Two of these blades make a folding propeller for a crop-spraying drone, turning anticlockwise seen from above; each should lift 30 N at 2,560 rpm and bear 70 N at 3,840 rpm. From its pivot, a vertical post 9.8 mm across, the blade has an 8 mm high space between two shims, the rotor's axis is 30 mm inboard inside a round boss of 17 mm radius, the blade must swing at least 90° each way to lie along the arm, and the next rotor's circle leaves 377 mm for its length. Hirers break blades often, so spares have to be cheap, and 12,000 are needed a year.

Cheap spares decide the material: a carbon blade would be stiffer, but PA6-GF30 comes finished from an injection mould. Edges are left 0.9 mm blunt so that the mould fills and they don't chip.

The blade reaches 351 mm from the pivot. Its chord is widest, 66 mm, at 95 mm out and falls to 16 mm at the tip, while the pitch eases from 17° to 7°, because the tip moves fastest.

The root is 8 mm high with a 12 mm radius, which clears the boss by 1 mm and lets the blade swing about 105° before its neck touches. It is cored from both faces to avoid thick sections. Beside the post about 94 mm² remain; an estimated pull of 1.9 kN at full speed puts 20 MPa on them.

The outer blade's leading edge lies 9 mm above the root's middle. The pull then bends the neck down while lift bends it up, and part of the load cancels.

The model, in build123d:

```python
"""Blade CCW."""

import functools
import math
from build123d import *

PIVOT_D = 10
ROOT_R = 12
ROOT_T = 8
ROOT_L = 22
ROOT_RIB, ROOT_CORED = 2.5, 2.2
ROOT_GATE = (3.5, 3)  # a flat on the root, where the gate is trimmed
BLADE_RISE = 9  # the blade lies a little above its neck, so that its own pull bends the neck against the lift
BLADE_ROWS = (  # from the pivot: leading edge, trailing edge, thickness, pitch angle, height of the leading edge
    (12, 10, -11.5, 6, 0, 0),
    (32, 11.5, -16.5, 5.6, 6, 1),
    (60, 19, -33, 4.8, 16, 6),
    (95, 22, -44, 4.4, 17, BLADE_RISE),
    (140, 22, -40, 4.2, 14.5, BLADE_RISE),
    (190, 20, -34, 3.8, 11.5, BLADE_RISE),
    (240, 17, -28, 3.3, 10, BLADE_RISE),
    (290, 13, -23, 2.8, 8.5, BLADE_RISE),
    (325, 8, -19, 2.3, 7.5, BLADE_RISE),
    (351, 0, -16, 1.8, 7, BLADE_RISE),
)
CAMBER = 0.055  # of the chord; with these pitches a rotor lifts 60 N at 2560 rpm on 2.2 N m and 135 N at 3840 on 4.8
SECTION_STEPS = [0, 0.06, 0.15, 0.34, 0.57, 0.8, 1]
BLADE_LAND = 0.9  # edges left blunt for the mould


def tan(degrees):
    return math.tan(math.radians(degrees))


def drafted(face, height, taper):
    """A face in XY drawn out to both sides, with draft from that parting."""
    with BuildPart() as solid:
        extrude(face, amount=height, taper=taper)
        mirror(about=Plane.XY)
    return solid.part


def camber_line(row, hand):
    """Points along a blade section from its leading edge, each with the half thickness there."""
    x, lead, trail, thick, pitch, z = row
    camber = CAMBER * (lead - trail) * min(pitch / 6, 1)
    line = []
    for f, full in ((0, 0), (0.03, 0.42), (0.1, 0.75), (0.3, 1), (0.55, 0.82), (0.8, 0.42), (1, 0)):
        run = f * (lead - trail)
        line.append((Vector(x, hand * (lead - run), z - run * tan(pitch) + 4 * camber * f * (1 - f)), (BLADE_LAND + full * (thick - BLADE_LAND)) / 2))
    return line


def blade_section(row, hand):
    upper, lower = ([point + Vector(0, 0, way * half) for point, half in camber_line(row, hand)] for way in (1, -1))
    return Wire([Edge.make_spline(upper, parameters=SECTION_STEPS), Edge.make_line(upper[-1], lower[-1]), Edge.make_spline(lower, parameters=SECTION_STEPS), Edge.make_line(lower[0], upper[0])])


@functools.cache
def blade_body():
    """A blade along +x from its pivot, for a rotor that turns anticlockwise seen from above."""
    with BuildSketch() as root:
        with Locations(((ROOT_L - ROOT_R) / 2, 0)):
            SlotOverall(ROOT_L + ROOT_R, 2 * ROOT_R)
    with BuildPart() as blade:
        add(Solid.make_loft([blade_section(row, 1) for row in BLADE_ROWS]))
        add(drafted(root.sketch, ROOT_T / 2, 3))
        with Locations((-ROOT_R, 0)):
            Box(1, *ROOT_GATE, align=(Align.MIN, Align.CENTER, Align.CENTER))
        Cylinder(PIVOT_D / 2, ROOT_T, mode=Mode.SUBTRACT)
        with BuildSketch(Plane.XY.offset(ROOT_T / 2), Plane.XY.rotated((180, 0, 0)).offset(ROOT_T / 2)):  # the root is cored from both faces
            with Locations(((ROOT_L - ROOT_R) / 2, 0)):
                SlotOverall(ROOT_L + ROOT_R - 2 * ROOT_RIB, 2 * (ROOT_R - ROOT_RIB))
            Circle(PIVOT_D / 2 + ROOT_RIB, mode=Mode.SUBTRACT)
            Rectangle(2 * ROOT_L, ROOT_RIB, mode=Mode.SUBTRACT)
        extrude(amount=-ROOT_CORED, mode=Mode.SUBTRACT)
    return blade.part


with BuildPart() as blade:
    add(blade_body())

result = blade.part
```
